- Carries rinse water from a hose fitting to an upright nozzle, and is the stand for the rinse tank above a drain tray.
- Datums: tray floor, and the inner face of the tray's rear wall. The bend between them has a 1 mm inside radius.
- Fitting: G1/4 male, entering from behind through a 1 mm wall, axis 12.5 mm above the floor; 11 mm of thread reaches inside. A 14 x 2 mm O-ring seals at the wall.
- Nozzle: 12.05 mm outside, 15 mm long, axis 101 mm from the wall. Its tip must stand 8 mm above the tank's underside.
- Tank: floor 70 x 142 mm, centred on the nozzle, 25 mm above the tray floor; about 13 N full. The deck keeps it upright. Its 2.5 mm weep hole, 20 mm to the right of the nozzle, must stay open.
- 1.5 L/min of tap water, with traces of ethanol and xylene; cleaned in place.
- 200 a year.

The water path and the tank's stand fit in one block, so I saw 140 mm from 25 mm square 316 bar, mill it and passivate it. 316 stands the water and the solvent traces.

The 25 mm height sets the tank's level. The block reaches 12.5 mm to each side of the nozzle, so the weep hole's edge, at 18.75 mm, stays open. Its front end lies 39 mm ahead of the nozzle, which puts the tank's centre well inside the support.

A single 9 mm bore, 109 mm deep from the port, meets the nozzle's 6 mm bore, so no cross-drilling needs a plug. At 25 cm³/s the water moves at 25 / 0.64 = 39 cm/s.

The nozzle presses into a 12 mm seat, 7 mm deep. A recess of 18.5 x 1.55 mm squeezes the O-ring by 0.45 mm when the fitting clamps the tray wall. The 1 mm chamfers at that end clear the tray's bend.

CAD program (OpenSCAD, mm):

```openscad
// Manifold, drawn where it stands in the machine: the tray floor is at z = 24.5,
// the inner face of the tray's rear wall at y = 251, and the nozzle's axis at x = -40.

$fn = 96;

SHEET = 1.5;
FLOOR = 22;
FLOOR_TOP = FLOOR + SHEET;
STATIONS = 14;
PITCH = 80;
ROW_Y = 150;
STATION_X = [for (n = [0 : STATIONS - 1]) (n - (STATIONS - 1) / 2) * PITCH];
RINSE_X = STATION_X[6];
TRAY_BACK = 252;
TRAY_T = 1;
TANK_Z = FLOOR_TOP + TRAY_T;
MANIFOLD = 25;
MANIFOLD_L = 140;
FEED_D = 9;
NOZZLE_D = 12;
NOZZLE_BORE = 6;
NOZZLE_SEAT = 7;
PORT_Z = TANK_Z + MANIFOLD / 2;
RINSE_Z = TANK_Z + MANIFOLD;
G14 = 13.16;
G14_CORE = 11.8;
G14_L = 12;
GROOVE_D = 18.5;
GROOVE = 1.55;
CHAMFER = 1;
eps = 0.01;

back = TRAY_BACK - TRAY_T;

// A square bar along y, chamfered around its back face.
module block() {
    translate([RINSE_X - MANIFOLD / 2, back - MANIFOLD_L, TANK_Z])
        hull() {
            cube([MANIFOLD, MANIFOLD_L - CHAMFER, MANIFOLD]);
            translate([CHAMFER, 0, CHAMFER])
                cube([MANIFOLD - 2 * CHAMFER, MANIFOLD_L, MANIFOLD - 2 * CHAMFER]);
        }
}

// A hole from the origin down along -z.
module drill(d, depth = 4) {
    translate([0, 0, -depth])
        cylinder(d = d, h = depth + eps);
}

difference() {
    block();

    translate([RINSE_X, back, PORT_Z])
        rotate([-90, 0, 0])
            for (hole = [[GROOVE_D, GROOVE], [G14, G14_L + 1.5], [G14_CORE, 18.5], [FEED_D, back - ROW_Y + 8]])
                drill(hole[0], hole[1]);

    translate([RINSE_X, ROW_Y, RINSE_Z]) {
        drill(NOZZLE_D, NOZZLE_SEAT);
        drill(NOZZLE_BORE, MANIFOLD / 2);
    }
}
```
